- Wheel for a toy racing car, the same at all four corners. 80,000 a year.
- Datum: the car's middle plane, measured outward along the axle.
- Axle: 2 mm steel wire, knurled near its end, which lies at 44 mm and 15 mm above the floor. It must be covered.
- A spacer ring on the axle ends at 37.5 mm. This part pushes the ring into place, against about 25 N, and bears on it.
- The body beside the wheel reaches out to 35 mm, and a circuit board above it to 35.5 mm; the axle moves 1 mm sideways.
- Outer limit: 55 mm.
- Load: 20 N upward from the floor when a hand presses on the car; 15 mN m from the axle when the motor stalls.
- Fitted by a child with less than 80 N.
- Should look like a spoked sports wheel with a tread, and run on smooth floors.

The axle's height fixes the diameter at 30 mm. At 80,000 a year I mould tyre, rim and hub as one piece of PP, so there is no separate tyre to fit. The price is less grip than rubber.

The hub has a blind bore 6.5 mm deep. It bottoms on the axle's end just as the hub reaches 37.5 mm, so the depth of the push sets the ring. About 1 mm of plastic covers the wire. The bore guides at 2.05 mm and grips at 1.95 mm over its last 2 mm. With a grip of 3.2 mm I estimate a push of 70 N, or 95 N with the ring, which would miss the 80 N limit by 15 N. With 2 mm the push is 70 x 2 / 3.2 = 44 N, or 69 N with the ring, which meets it. At the wire's radius of 1 mm that friction holds about 44 mN m when new, but PP relaxes. The hold against the 15 mN m at stall is to be tested.

The tyre is 8.4 mm wide. Five raised U-shaped spokes with windows give the look; five 0.8 mm ribs behind the web stiffen it.

The tread has 72 blocks in each row. Rows step down from the middle to both edges, so the tread leaves a mould parted round its middle.

The model, in FreeCAD:

```python
"""Wheel: z = 0 is its inner edge, 37.5 mm from the car's middle plane, and z points outward."""

import FreeCAD as App
import Part
from FreeCAD import Vector
from math import cos, hypot, radians, sin, tan

AXLE_L = 88
PRESS_BORE, GUIDE_BORE, LEAD_IN = 1.95, 2.05, 0.3
PRESS_LAND = 2  # with 3.2, wheel and ring would take 95 N to push on
DRAFT, BLEND = 1, 0.3
WHEEL_Y = 37.5
WHEEL_D, TYRE_W, WHEEL_W = 30, 8.4, 9
TREAD_BLOCKS, BLOCK_SHARE, TREAD_ROW = 72, 0.5, 1.25
TREAD = [(0, 0.23), (0.27, 0.5), (0.54, 0.85)]  # each row from the middle out: block and groove below the crown, stepped to leave the mould
TYRE_BORE_D, SHOULDER = 25.8, 0.4
RIM_D, RIM_BORE_D = 24.4, 22.4
WEB_Z, WEB_T = 6, 1.2
SPOKES = 5
SPOKE_OUTSIDE = [(1.4, 3.3), (3.2, 6.2), (4.9, 10.6)]
SPOKE_INSIDE = [(0.8, 4.6), (2.1, 6.7), (2.8, 9.9)]
LOBE = [(2.3, 10.7), (0.9, 11)]
PIP_R = 10.2
WINDOW_R, GAP_WINDOW_R = 7, 8.8
HUB_D, HUB_TOP, HUB_RING_D = 4.6, 7.8, 2.4
RIB_T, RIB_H = 0.8, 2.5  # behind the web, between the spokes
HUB_DEPTH = AXLE_L / 2 - WHEEL_Y

ORIGIN, X_AXIS, Z_AXIS = Vector(0, 0, 0), Vector(1, 0, 0), Vector(0, 0, 1)


def polar(radius, angle):
    return radius * cos(radians(angle)), radius * sin(radians(angle))


def turned(profile):
    """The solid of revolution about z of a closed profile of (radius, z) points."""
    points = [Vector(r, 0, z) for r, z in profile]
    return Part.Face(Part.makePolygon(points + points[:1])).revolve(ORIGIN, Z_AXIS, 360)


def around(shape):
    """One copy of the shape for each spoke."""
    return [shape.rotated(ORIGIN, Z_AXIS, k * 360 / SPOKES) for k in range(SPOKES)]


def push_on_bore(length, land):
    """The bore for a 2 mm shaft: a lead-in, a loose guide, and at the far end a land that is 0.05 tight."""
    guide, tight = GUIDE_BORE / 2, PRESS_BORE / 2
    return turned([(0, 0), (guide + LEAD_IN, 0), (guide, LEAD_IN), (guide, length - land - LEAD_IN), (tight, length - land), (tight, length),
                   (0, length)])


def inset(points, distance):
    """A counterclockwise outline with each of its sides moved inward."""
    moved = []
    for k, point in enumerate(points):
        before = (point - points[k - 1]).normalize()
        after = (points[(k + 1) % len(points)] - point).normalize()
        moved.append(point + Z_AXIS.cross(before + after) * (distance / (1 + before.dot(after))))
    return moved


def tread_row(row, side, inside):
    """One row of tread blocks, parted by V grooves and staggered against the next; row 0 begins at the tyre's middle."""
    block, groove = TREAD[row]
    step, crown, stagger = 360 / TREAD_BLOCKS, WHEEL_D / 2, (row + (side < 0)) % 2 / 2
    tooth = [(crown - block, -BLOCK_SHARE / 2), (crown - block, BLOCK_SHARE / 2), (crown - groove, 0.5)]
    start = [Vector(*polar(r, (k + stagger + part) * step)) for k in range(TREAD_BLOCKS) for r, part in tooth]
    end = inset(start, TREAD_ROW * tan(radians(DRAFT)))
    z = TYRE_W / 2 + side * row * TREAD_ROW
    blocks = Part.makeLoft([Part.makePolygon(start + start[:1]).translated(Vector(0, 0, z)),
                            Part.makePolygon(end + end[:1]).translated(Vector(0, 0, z + side * TREAD_ROW))], True, True)
    return blocks.cut(Part.makeCylinder(inside, 2 * WHEEL_W, Vector(0, 0, -WHEEL_W)))


def symmetric_face(half):
    """The face inside a half outline, drawn from x = 0 back to x = 0, and its mirror image."""
    return Part.Face(Part.Wire(half + [edge.mirror(ORIGIN, X_AXIS) for edge in reversed(half)]))


def spoke_outlines():
    """A U-shaped spoke that points to +y, and the heart-shaped opening in it."""
    outside = [Vector(*p) for p in SPOKE_OUTSIDE]
    spoke = symmetric_face([
        Part.LineSegment(Vector(0, outside[0].y), outside[0]).toShape(),
        Part.Arc(*outside).toShape(),
        Part.LineSegment(outside[-1], Vector(0, hypot(*SPOKE_OUTSIDE[-1]))).toShape(),  # inside the rim
    ])
    inside, lobe = [Vector(*p) for p in SPOKE_INSIDE], [Vector(*p) for p in LOBE]
    heart = symmetric_face([
        Part.LineSegment(Vector(0, inside[0].y), inside[0]).toShape(),
        Part.Arc(*inside).toShape(),
        Part.Arc(inside[-1], *lobe).toShape(),
        Part.LineSegment(lobe[-1], Vector(0, PIP_R)).toShape(),
    ])
    return spoke, heart


carcass, bore = WHEEL_D / 2 - TREAD[-1][1] - 0.05, TYRE_BORE_D / 2
rim, rim_bore, slope = RIM_D / 2, RIM_BORE_D / 2, tan(radians(DRAFT))
web_base, spoke_height = Vector(0, 0, WEB_Z), Vector(0, 0, WHEEL_W - WEB_Z)
spoke, heart = [face.translated(web_base).extrude(spoke_height) for face in spoke_outlines()]

# tyre and rim
tyre = turned([(bore, 0), (carcass - SHOULDER, 0), (carcass, SHOULDER), (carcass, TYRE_W - SHOULDER),
               (carcass - 2 * SHOULDER, TYRE_W), (rim, TYRE_W), (rim, WHEEL_W), (rim_bore, WHEEL_W), (rim_bore, WEB_Z),
               (rim_bore + WEB_T / 2, WEB_Z), (rim_bore + WEB_T / 2, WEB_Z + WEB_T / 2),
               (bore - (WEB_Z + WEB_T / 2) * slope, WEB_Z + WEB_T / 2)])
tyre = tyre.makeFillet(BLEND, [e for e in tyre.Edges
                               if type(e.Curve) is Part.Circle and abs(e.CenterOfMass.z - WEB_Z - WEB_T / 2) < 0.01])

# web, with a window in each spoke and between them
web = Part.makeCylinder(GAP_WINDOW_R, WEB_T, web_base).cut(around(heart))
web = web.fuse(Part.makeCylinder(WINDOW_R, WEB_T, web_base))
spokes = around(spoke.cut(heart))

flange = [(HUB_D / 2, WEB_Z), (HUB_D / 2 + 2 * BLEND, WEB_Z), (HUB_D / 2 + 2 * BLEND, WEB_Z + WEB_T), (HUB_D / 2, WEB_Z + WEB_T)]
hub = turned([(0, 0), (HUB_D / 2 - WEB_Z * slope, 0), *flange, (HUB_D / 2, HUB_TOP), (HUB_RING_D / 2, HUB_TOP),
              (HUB_RING_D / 2, HUB_TOP - LEAD_IN), (0, HUB_TOP - LEAD_IN)])
hub = hub.makeFillet(BLEND, [e for e in hub.Edges
                             if type(e.Curve) is Part.Circle and abs(e.Curve.Radius - HUB_D / 2) < 0.01
                             and e.CenterOfMass.z < HUB_TOP - 0.01])

rib = [Vector(-RIB_T / 2, y, z) for y, z in [(-HUB_D / 3, WEB_Z), (-GAP_WINDOW_R + RIB_T, WEB_Z), (-HUB_D / 3, WEB_Z - RIB_H)]]
ribs = around(Part.Face(Part.makePolygon(rib + rib[:1])).extrude(Vector(RIB_T, 0, 0)))

wheel = tyre.fuse([web, *spokes, hub, *ribs]).removeSplitter()
wheel = wheel.cut(push_on_bore(HUB_DEPTH, PRESS_LAND))
wheel = wheel.fuse([tread_row(row, side, carcass - SHOULDER) for row in range(len(TREAD)) for side in (-1, 1)])

result = wheel
Part.show(result)
```
